When a narrow lifter starts to tip sideways, a hinged leg on each side catches it with two rollers. The leg swings 90° on a 16 mm pin, between plates 52 mm apart that reach 46 mm outwards from the pin. At each end of the swing a stop stands 25 mm from the leg's middle line, and a spacer stands 46 mm inboard of the pin. The leg droops 12° outwards. At 445 mm from the pin it carries the rollers' bracket, whose back must stand upright. A bought latch sits on top, centred 81 mm from the pin, with four M5 screws spaced 40 × 28 mm. The rollers may push up with 3.2 kN, about 490 mm from the pin. The legs stay outdoors, and 240 are needed a year.

A 50 mm square tube fits the stops and leaves 1 mm above and below in the hinge. The wall is 5 mm, which also gives the latch's M5 threads enough depth without nuts.

The weakest section runs through the pin's hole, which takes 25 mm out of both walls, and 31 mm at their outer faces. Without the help of the sleeve and its weld, the stress there is 3,200 N × 490 mm / 5,300 mm³ = 296 N/mm², against 355 for S355. At the latch's inner screw holes, 61 mm from the pin, it is 3,200 N × 429 mm / 9,200 mm³ = 149 N/mm². The tube is sawn square behind, 28 mm past the pin, so its corners swing at 38 mm and pass the spacer. The outer end is sawn at 12°, so the bracket stands upright without a wedge. A 25 mm hole through both walls takes a welded sleeve for the pin, because the bare walls would wear oval. The 1 mm beside the plates leaves no room for a raised weld, and on a square rim, grinding would take most of the weld away. So both rims have a bevel of 3 mm × 45° on the outside, and the weld that fills it is ground flush. The leg is powder-coated with its threads masked. Rain and spray that get in at the open back run down to the outer end, which the bracket closes, and up to 0.6 litres would stand there. An 8 mm drain hole through the bottom wall, 435 mm from the pin, lets the water out. It stays clear of the bracket's weld, so a puddle up to 2 mm deep remains beyond it. The hole is drilled before coating.

CAD program (CadQuery, mm):

```python
"""Leg."""

import math
import cadquery as cq

LEG_DROOP = 12
LEG_LONG = 445
LEG_TAIL = 28
LEG_TUBE = 50
LEG_WALL = 5
LEG_SLEEVE_D = 25
LEG_BEVEL = 3  # at 45 degrees, for the sleeve's weld
LEG_DRAIN = 8
LEG_DRAIN_AT = 435
LATCH_AT = 81
LATCH_SCREWS = (40, 28)


def sin(a):
    return math.sin(math.radians(a))


def cos(a):
    return math.cos(math.radians(a))


leg = (
    cq.Workplane("YZ", origin=(-LEG_TAIL, 0, 0))
    .rect(LEG_TUBE, LEG_TUBE)
    .extrude(LEG_TAIL + LEG_LONG + LEG_TUBE)
    .edges("|X")
    .fillet(2 * LEG_WALL)
    .faces("<X or >X")
    .shell(-LEG_WALL)
)

end = cq.Plane(origin=(LEG_LONG, 0, 0), xDir=(0, 1, 0), normal=(cos(LEG_DROOP), 0, sin(LEG_DROOP)))
leg = leg.cut(cq.Workplane(end).rect(2 * LEG_TUBE, 2 * LEG_TUBE).extrude(2 * LEG_TUBE))

# the sleeve's bore with its bevels; each cone runs 1 beyond the tube
r, low, high = LEG_SLEEVE_D / 2, LEG_TUBE / 2 - LEG_BEVEL, LEG_TUBE / 2 + 1
sleeve = (
    cq.Workplane("XZ")
    .polyline([
        (0, -high),
        (r + LEG_BEVEL + 1, -high),
        (r, -low),
        (r, low),
        (r + LEG_BEVEL + 1, high),
        (0, high),
    ])
    .close()
    .revolve(360, (0, 0), (0, 1))
)
leg = leg.cut(sleeve)

# lets out the rain that runs in at the back
drain = cq.Workplane("XY", origin=(LEG_DRAIN_AT, 0, 0)).circle(LEG_DRAIN / 2).extrude(-LEG_TUBE)
leg = leg.cut(drain)

screws = (
    cq.Workplane("XY", origin=(LATCH_AT, 0, 0))
    .rarray(*LATCH_SCREWS, 2, 2)
    .circle(5 / 2)  # M5
    .extrude(LEG_TUBE)
)
leg = leg.cut(screws)

result = leg
```
